When a child pushes a robot's power switch forward with 30 N, this inner cross wall must hold it, and it also forms the rear stop for a 9 V battery 16 mm high lying in front. With the middle of the lower edge as datum, it stands on a floor and under a lid 25.4 mm apart, each 3.2 mm thick with a 13.1 x 3.6 mm slot on the centreline, and between plain side walls 57.15 mm apart that are already in place when it goes in from above. The switch drops in later: its 12 x 6 mm body passes through the wall, centred 16.5 mm to the left and 22 mm up, with a 19.6 x 6 mm flange against the wall's rear face and a knob that rests 1.5 mm to the left or right of the switch's middle; 200 robots a year need one each, and pupils should see through it.

The side walls are closed before this wall goes in, so it cannot have end tabs. It has one 12.7 mm tab down and one up, and is lowered between the walls with 0.2 mm free at each side. The lid then traps the upper tab.

It is laser-cut from clear 3.175 mm acrylic. A notch in the upper edge, 12.4 mm wide and 6.35 mm deep, takes the switch's body from above and supports it from below. The flange overlaps the notch by 3.6 mm at each side and passes the push into the wall.

The switch sits off centre, so 30 N bends the wall beside its tabs. With the knob at its left end, 18 mm from the centreline, the moment there is about 350 N mm on a section 25.4 mm high and 3.175 mm thick, which gives 8.2 MPa. Below the notch the wall is a full plain face, which the battery can rest against.

The part in CadQuery (millimetres):

```python
"""Switch retainer, drawn lying on its front face: x runs to the robot's right, y up from the middle of the lower edge, z to the rear."""

import cadquery as cq

INCH = 25.4
FROM_Y = (True, False, False)
SHEET = INCH / 8
PLAY = 0.4  # in all, of the wall between the side walls and of the switch's body in its notch
WALL_HEIGHT = INCH
BOX_WIDTH = 2.5 * INCH  # over the side plates
INNER_WIDTH = BOX_WIDTH - 2 * SHEET
TAB_WIDTH = INCH / 2
TAB_LENGTH = 2 * SHEET  # every tab stands one sheet proud
TAB_LEAD_IN = 0.3  # on the corners of each tab
SWITCH_Y, SWITCH_NOTCH_DEPTH = -16.5, INCH / 4
SWITCH_LENGTH = 12


def tab_outline(width, height):
    """A strip whose ends stand out of a plate as tabs."""
    return cq.Sketch().rect(width, height).vertices().chamfer(TAB_LEAD_IN).reset()


tabs = (
    cq.Workplane("XY", origin=(0, WALL_HEIGHT / 2, 0))
    .placeSketch(tab_outline(TAB_WIDTH, WALL_HEIGHT + 2 * TAB_LENGTH))
    .extrude(SHEET)
)
notch = (
    cq.Workplane("XY", origin=(SWITCH_Y, WALL_HEIGHT - SWITCH_NOTCH_DEPTH, 0))
    .box(SWITCH_LENGTH + PLAY, SWITCH_NOTCH_DEPTH, SHEET, centered=FROM_Y)
)
plate = (
    cq.Workplane("XY")
    .box(INNER_WIDTH - PLAY, WALL_HEIGHT, SHEET, centered=FROM_Y)
    .union(tabs)
    .cut(notch)
)

result = plate
```
